- The bottom of a welded hydraulic oil tank, and also its footing on a vehicle.
- Datum: the tank's centre. The walls stand on it with outside sizes of 280 × 780 mm, in 3 mm sheet, and must be welded oil-tight.
- Four pads on the deck, 80 mm square and 15 mm high, have M12 threads at 105 mm to each side and 408 mm fore and aft.
- An M24 × 1.5 drain plug belongs on the centre line, 200 mm forward, over an opening in the deck.
- It bears about 200 kg: tank, 119 litres of oil, and batteries on the lid.
- Rough driving, -20 to 50 °C.
- Bolts must be reachable from above with the tank in place.
- Needed: 40 a year.

Separate feet would mean more pieces and more welds on an oil-tight tank. I let the floor itself run out past the walls: 850 mm long, it leaves a 35 mm ledge at each end, and the four bolts go through there from above. The end walls stand over the pads, so the weight passes straight down into them.

Along the sides 290 mm gives a 5 mm ledge, enough for the outside weld. The plate is 8 mm S235. The oil's own pressure would allow much less, but the drain plug's thread is cut directly in the plate, and 8 mm gives it five turns of M24 × 1.5.

The laser cuts the outline and the 13.5 mm bolt holes, which leave 0.75 mm round an M12 for the pads' position. The drain is tapped afterwards, and the outer edges get a 0.5 mm chamfer.

The model, in build123d:

```python
"""Oil floor."""

from build123d import *

SIDES = (-1, 1)
CUT = Mode.SUBTRACT
CLEAR = {4: 4.5, 6: 6.6, 8: 9, 10: 11, 12: 13.5, 16: 17.5, 20: 22}  # clearance holes for metric screws, by thread size
EDGE_BREAK, FINE_BREAK = 0.5, 0.3  # chamfers on cut edges that a hand meets; the finer one on thin sheet
OIL_W = 280
OIL_LONG = 780
OIL_PLATE_T = 8
OIL_FEET = [(x, s * (OIL_LONG / 2 + 18)) for x in (-105, 105) for s in SIDES]
OIL_DRAIN_AT = (0, -200)
SKIN = 1.5


def holes(d, spots, z0, z1, place=Location()):
    add([place * Solid.make_cylinder(d / 2, abs(z1 - z0), Plane((*p, min(z0, z1)))) for p in spots], mode=CUT)


def plate(w, h, t, r=4, drilled=()):
    """A rectangular plate on z = 0, with (diameter, spots) holes."""
    with BuildPart() as part:
        with BuildSketch():
            RectangleRounded(w, h, r)
        extrude(amount=t)
        for d, spots in drilled:
            holes(d, spots, 0, t)
    return part.part


def cut_edges(blank, t):
    """The square edges along both faces of a sheet t thick, but for those of its round holes."""
    normals = {}
    for face in blank.faces():
        for edge in face.edges():
            normals.setdefault(edge, []).append(face.normal_at(edge @ 0.5))
    return ShapeList(edge for edge, pair in normals.items() if abs(pair[0].dot(pair[-1])) < 0.01 and not edge.is_closed and abs(edge.length - t) > 0.01)


def edge_break(t):
    return EDGE_BREAK if t > SKIN else FINE_BREAK


def oil_floor_blank():
    return plate(OIL_W + 10, OIL_LONG + 70, OIL_PLATE_T, drilled=[(CLEAR[12], OIL_FEET), (24, [OIL_DRAIN_AT])])


blank = oil_floor_blank()
t = OIL_PLATE_T
edges = cut_edges

with BuildPart() as part:
    add(blank)
    chamfer(edges(part.part, t), edge_break(t))

result = part.part
```
